We need the member that ties the two side rails of a cart's deck frame together and holds up the deck plate between them. Take the datum midway between the rails, at the frame's underside. The rails are steel, 40 mm high, with inner faces 164 mm to each side. The deck plate lies 40 mm above the datum.

Three sit in each cart. The front one also carries a 5 mm plate, 84 mm long, on its rear face, 18 to 23 mm up, with a small sensor. The rear one stands on two upright 5 mm brackets, which reach in from the rails to 112.5 mm from the middle.

The worst load is 500 kg on one foot: 4.9 kN over the middle 200 mm. The frame is oven-coated after assembly and works indoors. 600 a year.

The member spans 328 mm between the rails and must fill the 40 mm under the deck. I saw it from S235 rectangular tube, 40 x 20 x 2.5, and weld it between the rails. Square ends are enough: the rails' sides are flat but for their 4 mm corner radii, and the weld fills the grooves that these leave at the tube's top and bottom.

The foot's load gives 4,905 / 4 x (328 - 100) = 280 N m, with the ends taken as free to turn. On a section of 2,430 mm³ that is 115 MPa, about half of yield. The tube stands on edge: that makes it three times as stiff as the same tube laid flat, and its top comes level with the rails.

Welding closes both ends, and hot air in the coating oven must get out. One 4 mm hole through both side walls vents it. It lies at mid-height, where bending stresses the wall least, so it can sit at mid-length. On the front tube the sensor's plate covers the hole's rear mouth, and the front mouth vents it alone.

CAD program (CadQuery, mm):

```python
"""Cross tube. Its length runs along z and its height along y; the origin is its middle, 20 mm above the datum."""

import cadquery as cq

TUBE_W, TUBE_H, TUBE_WALL, TUBE_R = 20, 40, 2.5, 4
RAIL_X = 174
VENT_D = 4
CROSS_L = 2 * RAIL_X - TUBE_W


def box_tube(width, height, wall, radius, length):
    outer = cq.Workplane("XY").box(width, height, length).edges("|Z").fillet(radius)
    inner = (
        cq.Workplane("XY")
        .box(width - 2 * wall, height - 2 * wall, length)
        .edges("|Z")
        .fillet(radius - wall)
    )
    return outer.cut(inner)


vent = cq.Workplane("YZ").circle(VENT_D / 2).extrude(TUBE_W / 2, both=True)

result = box_tube(TUBE_W, TUBE_H, TUBE_WALL, TUBE_R, CROSS_L).cut(vent)
```
